Two flat steel straps cross the top of a battery pack in a vehicle and are screwed down to fixed stops. Each strap is 40 mm wide and 3 mm thick. Its underside then lies 4 mm above the pack, give or take the pack's own tolerance. Please design what goes between them.

It should press the pack down without marking its case: the pack weighs 30 kg, and the two straps together should hold it with at least that weight, so about 150 N each. The pack's top is 440 mm long under the strap, with edges rounded by 6 mm. The straps' legs run down just outside its ends. The space is closed, can reach 60 °C, and sees dew and vibration. It must stay on the strap when that is lifted off. Quantity: 200 a year.

The gap is fixed and the pack's height varies, so the piece has to be soft over a millimetre or so. I choose closed-cell EPDM sponge, which doesn't soak up dew. It is laser-cut from 6 mm sheet and glued to the strap. In the 4 mm gap it is squeezed by a third.

It is as wide as the strap, 40 mm. Its length is 428 mm, which is the pack's flat top between the rounded edges. It so presses close to the ends, where the strap's legs hold the strap down; in mid-span the strap would bow up and lose force.

The area is 40 × 428 = 171 cm², so 150 N spread evenly would be only 9 kPa. But under that load a 3 mm strap, hinged at its corners, would bow up 5 × 150 × 442³ / (384 × 210,000 × 90) = 9 mm, and the squeeze is only 2 mm. So the middle carries little. Reckoned as a beam on a springy bed, each end presses like some 50 mm of fully squeezed pad, and 150 N asks for 150 / (2 × 40 × 50) = 0.038 N/mm², or 38 kPa; less where the legs keep the corners from turning. A soft sponge may fall short of that. I take a medium one, which gives 35 to 63 kPa when squeezed by a quarter, and more by a third. Grades differ, so the force is to be tested, under the strap itself. The corners are rounded by 3 mm.

The part in FreeCAD (millimetres):

```python
"""Strap pad."""

import FreeCAD as App
import Part
from FreeCAD import Vector

GASKET_T = 6
BATTERY = (440, 240, 255)
STRAP_W = 40
STRAP_PAD_L = BATTERY[0] - 12


def block(w, l, z0, z1, at=(0, 0), r=0):
    x, y = at
    box = Part.makeBox(w, l, z1 - z0, Vector(x - w / 2, y - l / 2, z0))
    if not r:
        return box
    corners = [e for e in box.Edges if abs(e.BoundBox.ZLength - (z1 - z0)) < 1e-3]
    return box.makeFillet(r, corners)


result = block(STRAP_W, STRAP_PAD_L, -GASKET_T, 0, r=3)
Part.show(result)
```
